Seven seasoning tanks slide rearward into a cooking machine's base. This part stops their lids and holds the couplings that their outlet tubes plug into. 300 are needed a year.

- Datum: the floor plate's top, and the plane where the lids stop.
- Couplings: M12 bulkhead type with an 18 mm nut behind, centres 251 mm up. From the first, the others lie at 50, 100, 150, 200, 250 and 325 mm.
- Lid edges touch between 221 and 233 mm up.
- Plugging in a tank pushes rearward with up to 50 N.
- Dosing pumps stand behind, from 26 mm back, between 58 and 128 mm up. They span from 27 mm left of the first coupling to 46 mm right of the last, and must be reachable from the front.
- Free width: 80 mm left of the first coupling, 60 mm right of the last.
- A hose crosses above, 284 mm right of the first coupling, its underside 262.6 mm up.
- Wet, with salty spills.

The pumps need a window and the couplings need a stiff beam above it, so the part becomes a portal. It is cut by laser from 1.9 mm stainless 304 and folded, which needs no tooling.

The beam is about 50 mm high. As a flat strip over a 390 mm span it would bend 50 × 390³ / (48 × 193,000 × 29) = 11 mm under the push. A 20 mm lip folded back along the window's upper edge cuts that bending to about 0.1 mm; some twist remains. Two 45 mm side flanges stiffen the 22 mm legs and give long edges to weld to the floor. They pass outside the pumps. The legs cover the outer 12 mm of the first pump and 14 mm of the last. The pumps' screws lie on their centre lines, 12 and 10 mm inside the window, and can be reached, but these two pumps cannot be drawn out forward: they come out only with their plate, to the rear. Round reliefs of 3 mm end the lip's fold.

The seven holes are 12.2 mm. The top edge stands 262.1 mm up. A straight edge lies only half a millimetre under the crossing hose: a little sag lays the hose on bare laser-cut steel, which chafes it, and edge trim doesn't fit in between. So the edge has a notch there, 40 mm wide and 5 mm deep, between the last two couplings. Before the hose is laid, 40 mm of rubber edge trim is pushed onto the notch's floor. With 3 mm of rubber over the steel, 0.5 + 5 - 3 = 2.5 mm stays free under the hose, and if it sags further it lies on rubber. The notch begins 14 mm beside the nearer coupling's centre, clear of the nut, whose corners reach 10.4 mm. It leaves the beam 45 mm high at that place, and the bending stays at about 0.1 mm.

CAD program (CadQuery, mm):

```python
"""Tank dock. Stops the tanks at their lids, and holds their couplings. Two flanges and a lip over the pumps' window take the push that plugs a tank in.
Drawn with y up and z to the front: the lids stop at z = 0, the floor plate's top is at y = 146.9, and the first coupling is at x = 117."""

import math

import cadquery as cq

SHEET = 1.9
BEND_R = 2  # inside radius on the brake
TUBE = 30
BASE = 115
FLOOR = BASE + TUBE + SHEET
TANK_PITCH = 50
FIRST_TANK_X = 117
TANKS = 6
TANK_Z = (179, 379)
TANK_X = [FIRST_TANK_X + TANK_PITCH * i for i in range(TANKS)] + [FIRST_TANK_X + TANK_PITCH * (TANKS + 0.5)]
DIP_Z = (184, 398)
DOCK_TOP = 409
DOCK_LEG, DOCK_FLANGE, DOCK_LIP, DOCK_RELIEF = 22, 45, 20, 3
HOSE_X, HOSE_NOTCH = FIRST_TANK_X + 284, (40, 5)  # where a hose crosses the top edge; the notch's width and depth
PUMP_PLATE_X = (80, 496)


def block(x, y, z):
    return cq.Workplane("XY", origin=(x[0], y[0], z[0])).box(x[1] - x[0], y[1] - y[0], z[1] - z[0], centered=False)


bend = BEND_R + SHEET
window, lintel = (PUMP_PLATE_X[0] + DOCK_LEG, PUMP_PLATE_X[1] - DOCK_LEG), TANK_Z[1] - 20 + bend

# the sheet with its two side flanges
dock = (
    block(PUMP_PLATE_X, (FLOOR, DOCK_TOP), (-DOCK_FLANGE, 0))
    .edges("|Y and >Z")
    .fillet(bend)
    .faces("<Z or <Y or >Y")
    .shell(-SHEET)
)

# the pumps' window, with a relief at each end of the lip's bend
reliefs = (
    cq.Workplane("XY", origin=(0, 0, -2 * SHEET))
    .pushPoints([(window[0] + DOCK_RELIEF / 2, lintel), (window[1] - DOCK_RELIEF / 2, lintel)])
    .circle(DOCK_RELIEF / 2)
    .extrude(4 * SHEET)
)
dock = dock.cut(block(window, (FLOOR, lintel), (-SHEET, 0))).cut(reliefs)

# the lip over the window
c = math.sqrt(0.5)
lip = (
    cq.Workplane("YZ", origin=(window[0] + DOCK_RELIEF, lintel, 0))
    .moveTo(0, 0)
    .threePointArc((-bend * c, -bend + bend * c), (-bend, -bend))
    .lineTo(-bend, -DOCK_LIP)
    .lineTo(-BEND_R, -DOCK_LIP)
    .lineTo(-BEND_R, -bend)
    .threePointArc((-BEND_R * c, -bend + BEND_R * c), (0, -SHEET))
    .close()
    .extrude(window[1] - window[0] - 2 * DOCK_RELIEF)
)
dock = dock.union(lip)

# the couplings' holes
couplings = (
    cq.Workplane("XY", origin=(0, 0, -2 * SHEET))
    .pushPoints([(x, DIP_Z[1]) for x in TANK_X])
    .circle(12.2 / 2)
    .extrude(4 * SHEET)
)
dock = dock.cut(couplings)

notch = block((HOSE_X - HOSE_NOTCH[0] / 2, HOSE_X + HOSE_NOTCH[0] / 2), (DOCK_TOP - HOSE_NOTCH[1], DOCK_TOP), (-SHEET, 0))
dock = dock.cut(notch)  # rubber edge trim on its floor guards the hose

result = dock
```
